Each of the three mains phases in a motor drive leaves the filter board through a screwed joint. This part takes 26.5 A from the board's copper to a copper link below, and carries the screw's clamping force past the board.
- Datum: the screw's axis and the board's top face.
- Board: laminate, 1.6 mm thick, with an 8.2 mm hole and copper on both sides for soldering. It must not be clamped, and the link must stay clear of its underside.
- Link: 12 mm wide, 1 mm thick, pressed up from below. It holds an M4 nut in a 5.4 mm hole.
- From above: an M4 screw on a conical washer 9 mm wide, pulling with about 1,500 N (estimate).
- The phases stand 17.5 mm apart, with at least 5.5 mm of air between bare parts.
- 120,000 a year, three in each drive.

Laminate creeps under a screw, and a joint that has gone slack heats up at 26.5 A. So the whole clamping force goes through metal. The bush is solid copper, as it is also the conductor. It is headed from wire in two blows, pierced, and tinned for soldering.

The body is 8 mm thick and goes into the 8.2 mm hole with 0.1 mm of solder gap all round. It reaches 2.2 mm below the board's top face. That is 0.6 mm more than the board's thickness, so the link bears on copper and never on laminate.

The flange, 10 mm wide and 1 mm high, rests on the board for soldering and gives the 9 mm washer a full seat. Neighbouring flanges are 7.5 mm apart.

The bore of 4.3 mm passes the M4 screw. Round the nut's 5.4 mm hole the end keeps 27.4 mm² of contact: 1,500 / 27.4 = 55 MPa, and about 1 A/mm².

The part in build123d (millimetres):

```python
"""Link bush."""

import math
from build123d import *

BOARD = 1.6
FILTER_TOP = 129
FILTER_Z = FILTER_TOP - BOARD
BUSH = 8
BUSH_BORE = 4.3
BUSH_FLANGE = (10, 1)
BUSH_Z = FILTER_Z - 0.6


def outline(corners):
    """A polygon; a third number rounds that corner."""
    with BuildSketch() as sketch:
        Polygon(*[corner[:2] for corner in corners], align=None)
        for radius in sorted({corner[2] for corner in corners if len(corner) == 3}):
            places = [corner[:2] for corner in corners if corner[2:] == (radius,)]
            fillet([v for v in sketch.vertices() if any(math.dist((v.X, v.Y), place) < 1e-4 for place in places)], radius)
    return sketch.sketch


def turned(corners, mode=Mode.ADD, at=(0, 0)):
    """Revolves an outline of radii and heights about an upright axis."""
    revolve(Pos(*at) * Plane.XZ.location * outline(corners), Axis((*at, 0), (0, 0, 1)), mode=mode)


(flange, height), foot = BUSH_FLANGE, BUSH_Z - FILTER_TOP
with BuildPart() as part:
    turned([(BUSH_BORE / 2, foot), (BUSH / 2, foot), (BUSH / 2, 0), (flange / 2, 0), (flange / 2, height), (BUSH_BORE / 2, height)])

result = part.part
```
